Users top up and change a vacuum pump's oil through a threaded hole in the roof of its tank. This part closes the hole.

- Hole: M18 × 1.5, through aluminium about 6 mm thick, with a flat seat 26 mm across round it.
- Seal: a bought rubber washer, 18 mm inside, 25 mm outside and 2 mm thick, to be squeezed to 1.6 mm.
- Pressure in the tank: up to 0.3 bar above atmosphere.
- Use: turned by fingers or a 19 mm spanner at each oil change.
- Surroundings: mineral oil and its mist at up to 80 °C, room air outside.
- Quantity: 5,000 a year.

The pressure pushes this plug up with only 0.03 × π/4 × 25² = 15 N, so plastic is strong enough. PA6 withstands warm mineral oil, and moulding gives thread, rim and hexagon in one piece.

The thread is 8 mm long. Less the 1.6 mm washer, 6.4 mm enters the roof and uses its full thickness, about four turns. A rim 25 mm across and 3 mm thick covers the whole washer and presses it evenly.

The hexagon is 19 mm across flats for the spanner and stands 10 mm above the rim, enough for fingers. Its corners are rounded to 5 mm for the hand, and its sides lean 1.5° to leave the mould.

A solid plug would sink as it cooled and pull the thread out of round. So it is hollow from below, with 2.4 mm of wall behind the thread's crests, about 3 mm in the hexagon and 2.5 mm at the top.

CAD program (build123d, mm):

```python
"""Fill plug."""

from build123d import *

FILLER_HEX, FILLER_RIM, FILLER_H, FILLER_THREAD, FILLER_THREAD_L = 19, 25, 13, 18, 8
UP = (Align.CENTER, Align.CENTER, Align.MIN)


def turned(*profile):
    """A profile of (radius, z) revolved about z."""
    with BuildPart() as body:
        with BuildSketch(Plane.XZ):
            Polygon(*profile, align=None)
        revolve(axis=Axis.Z)
    return body.part


t, foot = FILLER_THREAD / 2, -FILLER_THREAD_L
with BuildPart() as plug:
    with BuildSketch():
        RegularPolygon(FILLER_HEX / 2, 6, major_radius=False)
    extrude(amount=FILLER_H, taper=1.5)
    fillet(edges().group_by(Axis.Z)[1], 5)
    fillet(edges().group_by(Axis.Z)[-1], 1.5)
    add(turned((0, foot), (t, foot), (t, 0), (FILLER_RIM / 2, 0), (FILLER_RIM / 2 - 0.2, 3), (0, 3)))
    with Locations((0, 0, foot)):
        Cone(t - 2.4, t - 2.8, FILLER_H - 2.5 - foot, align=UP, mode=Mode.SUBTRACT)

result = plug.part
```
